An electrician removes this front cover to reach 800 V terminals, using a screwdriver, and must not take any screw right out. Heights are from the wall, lengths from the unit's middle, top end positive.

- It rests on end plate flanges at height 143.5 mm. The plates are 92.4 mm wide, with outer faces at ±122.5 mm.
- M4 threads in those flanges: ±34.5 mm from the centreline, at -114 and +107.5 mm. The screws have 10 mm washers.
- The flanges reach 22 mm inward at the front and 18 mm at the sides.
- The body below is 96 mm wide; its side edges end at height 91 mm.
- A relay inside reaches height 136 mm.
- The space must be aired, yet keep out a 12 mm test finger.
- The cover can move freely toward the top end and forward.
- Indoor use to 50 °C; 2,000 a year.

Screws that stay in place call for a cover that slides and then lifts. Two keyholes at the top end and two open notches at the bottom do this with an 8 mm slide. The keyholes are 12 mm, so the 10 mm washers pass with 1 mm all round. The notches flare to 13 mm at the edge; after the slide the washers still overlap the cover there, and a plain 5 mm notch would catch them.

It is a U of 1.5 mm DC01, laser cut, bent and powder coated. At 96.2 mm outside it has 0.8 mm of play over the end plates and lies almost flush with the body. The 53 mm skirts stop 1 mm above the body's edges.

Powder all over would insulate the cover from its washers and from the end plates, and a loose 800 V lead could make it live. So a 12 mm circle on the front face around each screw's tightened position is masked before coating, which leaves the 10 mm washer 1 mm to spare all round. A smear of grease keeps the bare steel from rusting. The end plates' designer is asked to keep the four M4 threads free of powder and to earth both plates through bare metal; the tightened screws then earth the cover.

Four slots in each skirt, 38 x 4 mm and running front to back, air the space and are too narrow for the finger. They sit just inboard of the end plates' side flanges, which would otherwise block them. Where a keyhole stays open, the flange beneath covers nearly half of it.

The part in CadQuery (millimetres):

```python
"""Cover."""

import cadquery as cq

T = 1.5  # the sheet's gauge
BEND_R = 1.5
WIDTH, LENGTH, HEIGHT = 96, 245, 145
BODY_PLAY, COVER_PLAY = 0.6, 0.8  # room for the powder and the scatter of the bends
INSIDE = WIDTH - 2 * T - BODY_PLAY  # over the side flanges of the end plates
SEAM_Z = 91
SEAM_GAP = 1
COVER_FROM, COVER_TO = 2 - LENGTH / 2, LENGTH / 2
COVER_W = INSIDE + 2 * T + COVER_PLAY
COVER_L, COVER_Y = COVER_TO - COVER_FROM, (COVER_TO + COVER_FROM) / 2
SKIRT, SKIRT_R = HEIGHT - SEAM_Z - SEAM_GAP, 3
COVER_SCREW_X, NOTCH_Y, KEYHOLE_Y = 34.5, -114, 107.5  # a 12 mm circle around each screw is masked from the powder, to earth the cover
KEY_W, KEY_D, KEY_SLIDE, FLARE_W = 5, 12, 8, 13  # the 10 mm washers clear the keyholes by 1 all round, the flares by 0.66
SKIRT_VENT_L, SKIRT_VENT_W, SKIRT_VENT_Z = 38, 4, 118.5
SKIRT_VENT_YS = [COVER_Y + s * y for s in (-1, 1) for y in (86.5, 99.5)]


def bent_block(width, height, radius):
    """A block as long as the cover, standing on the skirt's lower edge, its upper long edges round."""
    return (
        cq.Workplane("XY", origin=(0, COVER_Y, HEIGHT - SKIRT))
        .box(width, COVER_L, height, centered=(True, True, False))
        .edges("|Y and >Z")
        .fillet(radius)
    )


def cover_openings():
    """Two flared notches and two keyholes: the cover slides off its loosened screws."""
    top = cq.Workplane("XY", origin=(0, 0, HEIGHT))

    def at(y):
        return top.pushPoints([(-COVER_SCREW_X, y), (COVER_SCREW_X, y)])

    notches = at(COVER_FROM).slot2D(2 * (NOTCH_Y - COVER_FROM) + KEY_W, KEY_W, 90).extrude(-T)
    flares = at(COVER_FROM).polygon(4, FLARE_W).extrude(-T)
    slides = at(KEYHOLE_Y - KEY_SLIDE / 2).slot2D(KEY_SLIDE + KEY_W, KEY_W, 90).extrude(-T)
    keys = at(KEYHOLE_Y - KEY_SLIDE).circle(KEY_D / 2).extrude(-T)
    return notches.union(flares).union(slides).union(keys)


skirt_vents = (
    cq.Workplane("YZ")
    .pushPoints([(y, SKIRT_VENT_Z) for y in SKIRT_VENT_YS])
    .slot2D(SKIRT_VENT_L, SKIRT_VENT_W, 90)
    .extrude(WIDTH, both=True)
)

cover = (
    bent_block(COVER_W, SKIRT, BEND_R + T)
    .cut(bent_block(COVER_W - 2 * T, SKIRT - T, BEND_R))
    .edges("<Z")
    .edges("|X")
    .fillet(SKIRT_R)
    .cut(cover_openings())
    .cut(skirt_vents)
)

result = cover
```
